- Back and sides of the cradle in which a drilling mast slides.
- Datum: the fold pivot's axis. "Up" is along the mast, "ahead" toward the tools, "out" from the middle plane.
- Pivot plates lie against its sides, 590 mm apart, from 80 below the axis upward.
- Guide plates for the mast rest on its side edges, 167 ahead.
- Inside each side lies a slide cylinder, 66 across, centred 255 out and 125 ahead. Its valve block reaches back to 73 ahead. It is anchored by a 24.75 mm pin at 815 up and pushes with 31 kN; an inner web takes half.
- The fold cylinder's eye is at 640 up, 7 ahead, on lugs 55 high. Cross ribs at 0, 540 and 640 up spread its 50 kN.
- Two hoses come through the back about 90 out, at about 285 up.
- Outdoors. 40 a year.

Back and two sides in one piece save two long welds, so the pan is a U folded from 6 mm sheet. S235 is enough, because ribs and webs carry the concentrated loads.

The outside width is 590 mm, to suit the pivot plates. The back's outer face lies 62 ahead of the axis, where the lugs need it, and its inner face clears the valve blocks by 5 mm. The sides rise 105 mm to the guide plates.

Each side has a 25.3 mm hole for the anchor pin. Half of 31 kN on 6 × 25 mm gives about 103 MPa of bearing pressure.

A window 300 wide and 380 long, from 120 to 500 up, lets the hoses in and stays between the ribs. Its corners have a 60 mm radius to keep the stress low. The pan is 940 mm long and ends 45 mm above the anchor pins.

The model, in FreeCAD:

```python
"""Cradle pan, about the fold pivot's axis: y points up the mast and z ahead."""

import math
import FreeCAD as App
import Part
from FreeCAD import Vector

PIN = 25
RAIL_T = (190, 205)
CRADLE_S = (-80, 860)
CRADLE_HALF = 295
PAN_T = 6
BED_T = 15
SHIM_T = 1.5
SPACER_T = 30
BED_TOP = (sum(RAIL_T) - SPACER_T - SHIM_T) / 2
SLIDE_T = 125
SLIDE_PINS = (-165, 815)
LINK = 95
CHAIN_T = 345
CHAIN_FOOT = 45
TRAY_T = 3
CHAIN_SPAN = LINK * (1 + math.sqrt(2))
TRAY_FLOOR = CHAIN_T - CHAIN_SPAN - CHAIN_FOOT
CRADLE_BACK = TRAY_FLOOR - TRAY_T - PAN_T


def trough(half, start, end, back, top, r):
    """A block from start to end along y, with its two long edges at the back rounded."""
    block = Part.makeBox(2 * half, end - start, top - back, Vector(-half, start, back))
    edges = [e for e in block.Edges
             if abs(e.CenterOfMass.z - back) < 1e-6 and abs(abs(e.CenterOfMass.x) - half) < 1e-6]
    return block.makeFillet(r, edges)


BED_UNDER = BED_TOP - BED_T


def make_cradle_pan():
    bend_r = 8
    outer = trough(CRADLE_HALF, CRADLE_S[0], CRADLE_S[1], CRADLE_BACK, BED_UNDER, bend_r + PAN_T)
    inner = trough(CRADLE_HALF - PAN_T, CRADLE_S[0] - 10, CRADLE_S[1] + 10,
                   CRADLE_BACK + PAN_T, BED_UNDER + 10, bend_r)
    pan = outer.cut(inner)

    pin_hole = Part.makeCylinder((PIN + 0.3) / 2, 1000, Vector(-500, SLIDE_PINS[1], SLIDE_T), Vector(1, 0, 0))
    pan = pan.cut(pin_hole)

    # hose way
    window = Part.makeBox(300, 380, 1000, Vector(-150, 120, -500))
    window = window.makeFillet(60, [e for e in window.Edges if e.BoundBox.ZLength > 900])
    return pan.cut(window).removeSplitter()


result = make_cradle_pan()
Part.show(result)
```
